This duct leads 4 mm granules from a drone's metering gate to a spinning disc. Depths are from the funnel's underside, on which it closes; angles have the gate servo at 90 degrees. A motor housing, 55 mm across, stands in the middle. Its foot, 40 mm down, has a 21.8 mm spigot and M3 threads on an 18.5 mm radius at 30, 150 and 270 degrees, and carries the duct. Grains fall between webs at 0, 120 and 240 degrees. The disc's vanes pass 46 mm down. An 82.6 mm shutter turns just under the funnel; its 9 mm tab must be stopped at 30 degrees to each side. The servo's shaft is 108 mm out; its 40.4 x 20 mm case and its ears' 49.5 x 10 mm screws, 14 mm down, are centred 10.1 mm toward 0 degrees. The screws are 3.5 mm tapping screws, and the case reaches 40.7 mm down. Stalled at a stop, it pushes with 139 N at 79 mm radius. A 4.5 mm motor lead leaves at 125 degrees, 14.3 mm down. Yearly: 500.

Duct, its seat on the motor, servo shelf and gate stops all have to keep their places to each other, so I mould them as one piece. PA6-GF30 is stiff and withstands fertiliser. Everything is drawn along the axis; only the lead's 5.5 mm hole is drilled.

The bore narrows from 83.4 to 82.6 mm for draft, and leaves a ring at least 13.8 mm wide round the motor, over three grains. Three arms, 7 mm wide, hang the duct on the motor's foot and lie under the webs, out of the stream. A hood out to 70 mm radius roofs the inner vanes, 3 mm above them.

The servo stands on four posts, tied to the duct by 1.8 mm webs. Its shelf should sink about 1.7 mm in a stall, still to be tested, and so stay clear of the vanes.

A notch in the upper rim stops the tab. A stalled servo would load its edge with 139 x 79/43 = 255 N, on a wall only 2.3 mm thick, so the servo's travel must be set to end just short of it.

CAD program (CadQuery, mm):

```python
"""Throat. z points up, and the funnel's underside lies on z = 122; the gate servo stands toward +y."""

import math
import cadquery as cq

CLEAR = {3: 3.4, 4: 4.5, 5: 5.5}  # clearance holes
FUNNEL_Z = 122
THROAT_R = 44
WINDOWS = 3
SHUTTER_Z = 120.2
SERVO_Y, SERVO_Z, CRANK, CRANK_SWING = 108, 108, 56, 45
SERVO_HOLES = [(x, y) for x in (-34.85, 14.65) for y in (-5, 5)]  # standard servo, 49.5 x 10
SERVO_CASE = (-10.1, 40.4, 20)  # its middle from the output, length and width
GATE_SWING = math.degrees(math.atan2(CRANK * math.sin(math.radians(CRANK_SWING)), SERVO_Y - CRANK * math.cos(math.radians(CRANK_SWING))))
HOUSING_D = 55
LID_SCREW_R = 18.5
SPIDER_Z = (79, 82)
SPIDER_BORE = 22
DISC_LEAD = (125, 107.7, 7)
HOOD_R, HOOD_Z, HOOD_T = 70, 79, 2.2
WEB_T, WEB_TOP, WEB_ROOT, CROSS_WEB_Y, SHELF_DRAIN = 1.8, 103, 135, 95.5, (8, 80, 10)  # webs tie the servo's posts to the throat: their top there, and the left one's angle


def sin(a):
    return math.sin(math.radians(a))


def cos(a):
    return math.cos(math.radians(a))


def tan(a):
    return math.tan(math.radians(a))


def around(r, a):
    return r * cos(a), r * sin(a)


def turned(points):
    """Half a section, as (radius, z), revolved about Z."""
    return cq.Workplane("XZ").polyline(points).close().revolve(360, (0, 0, 0), (0, 1, 0))


def level(z):
    return cq.Workplane("XY", origin=(0, 0, z))


def boss(x, y, z0, z1, d, draft=1.5):
    """A round boss that is d across at its free end z1, and grows toward z0."""
    height = abs(z1 - z0)
    return cq.Solid.makeCone(d / 2, d / 2 + height * tan(draft), height, cq.Vector(x, y, z1), cq.Vector(0, 0, z0 - z1))


def rib(x, y, length, width, z0, z1, angle=0, draft=1):
    """A rib or wall of that size at its free end z1, which grows toward z0."""
    grow = abs(z1 - z0) * tan(draft)
    return (
        cq.Workplane("XY", origin=(x, y, z0))
        .rect(length + 2 * grow, width + 2 * grow)
        .workplane(offset=z1 - z0)
        .rect(length, width)
        .loft(ruled=True)
        .rotate((x, y, 0), (x, y, 1), angle)
    )


WINDOW_ANGLES = [90 - GATE_SWING + 360 * k / WINDOWS for k in range(WINDOWS)]
WEB_ANGLES = [a + 180 / WINDOWS for a in WINDOW_ANGLES]
LID_SCREWS = [around(LID_SCREW_R, a) for a in (30, 150, 270)]
SHUTTER_TAB = 9
SERVO_SCREWS = [(-x, SERVO_Y + y) for x, y in SERVO_HOLES]


def shelf_webs():
    """One from the throat to each pair of the servo's posts, and one across."""
    right, right_rear, left, left_rear = (cq.Vector(*p) for p in SERVO_SCREWS)
    root = cq.Vector(*around(THROAT_R - 2, WEB_ROOT))
    bend = root + (left - root) * ((CROSS_WEB_Y - root.y) / (left.y - root.y))
    runs = [(cq.Vector(right.x, THROAT_R / 2), right_rear), (root, left), (left, left_rear), (bend, cq.Vector(right.x, CROSS_WEB_Y))]
    webs = []
    for a, b in runs:
        middle, run = (a + b) * 0.5, b - a
        webs.append(rib(middle.x, middle.y, run.Length, WEB_T, HOOD_Z + 1, SERVO_Z - 0.3, math.degrees(math.atan2(run.y, run.x)), 0.7))
    return webs


top, (low, high), inner = FUNNEL_Z, SPIDER_Z, THROAT_R - 2.3

first, *others = shelf_webs()
throat = first
for web in others:
    throat = throat.union(web)
throat = throat.cut(
    turned([(0, HOOD_Z), (HOOD_R - 6, HOOD_Z + 0.5), (THROAT_R - 1, high + 1), (THROAT_R - 1, WEB_TOP), (CROSS_WEB_Y - 5, SERVO_Z), (0, SERVO_Z)])
)
throat = throat.union(
    turned([(inner, top), (THROAT_R, top), (THROAT_R + 0.4, high + 1.8), (HOOD_R - 6, HOOD_Z + HOOD_T), (HOOD_R, HOOD_Z + HOOD_T), (HOOD_R, HOOD_Z), (HOOD_R - 6.3, HOOD_Z),
            (THROAT_R + 0.6, high - 0.6), (THROAT_R, low), (inner - 0.4, low), (inner - 0.4, high)])
)

# the spider under the motor
spider = (
    level(low)
    .circle(HOUSING_D / 2)
    .circle(SPIDER_BORE / 2)
    .pushPoints(LID_SCREWS)
    .circle(CLEAR[3] / 2)
    .extrude(high - low)
    .polarArray(34, WEB_ANGLES[0], 360, WINDOWS)
    .rect(17, 7)
    .extrude(high - low)
)
throat = throat.union(spider)

# the servo's shelf
servo_opening = (
    cq.Workplane("XY", origin=(-SERVO_CASE[0], SERVO_Y, HOOD_Z))
    .rect(SERVO_CASE[1] + 0.8, SERVO_CASE[2] + 1)
    .extrude(HOOD_T)
    .edges("|Z")
    .fillet(1)
)
shelf = (
    level(HOOD_Z)
    .polyline([(-30, 50), (41, 50), (41, SERVO_Y + 14), (-21, SERVO_Y + 14), (-21, CROSS_WEB_Y)])
    .close()
    .extrude(HOOD_T)
    .edges("|Z")
    .fillet(5)
    .cut(level(HOOD_Z).circle(HOOD_R - 4).extrude(HOOD_T))
    .cut(servo_opening)
    .cut(level(HOOD_Z).moveTo(*SHELF_DRAIN[:2]).circle(SHELF_DRAIN[2] / 2).extrude(HOOD_T))
)
throat = throat.union(shelf)

for x, y in SERVO_SCREWS:
    throat = throat.union(boss(x, y, HOOD_Z + 1, SERVO_Z, 6.6, 0.7))
for x, y in SERVO_SCREWS:
    throat = throat.cut(boss(x, y, SERVO_Z + 1, SERVO_Z - 12, 2.65, 0.6))
    throat = throat.cut(boss(x, y, HOOD_Z - 1, SERVO_Z - 14, 3, 1))

ends = [cq.Vector(*around(r, 90 + s * GATE_SWING)) + cq.Vector(*around(s * SHUTTER_TAB / 2, 180 + s * GATE_SWING)) for s, r in ((-1, 30), (-1, 60), (1, 60), (1, 30))]
throat = throat.cut(level(top).polyline([(p.x, p.y) for p in ends]).close().extrude(SHUTTER_Z - 0.4 - top))  # its ends stop the shutter's tab

lead_hole = (
    cq.Workplane(cq.Plane(origin=(*around(THROAT_R + 0.7, DISC_LEAD[0]), DISC_LEAD[1]), normal=(*around(-1, DISC_LEAD[0]), 0)))
    .circle(5.5 / 2)
    .extrude(4.5)
)
throat = throat.cut(lead_hole)

result = throat
```
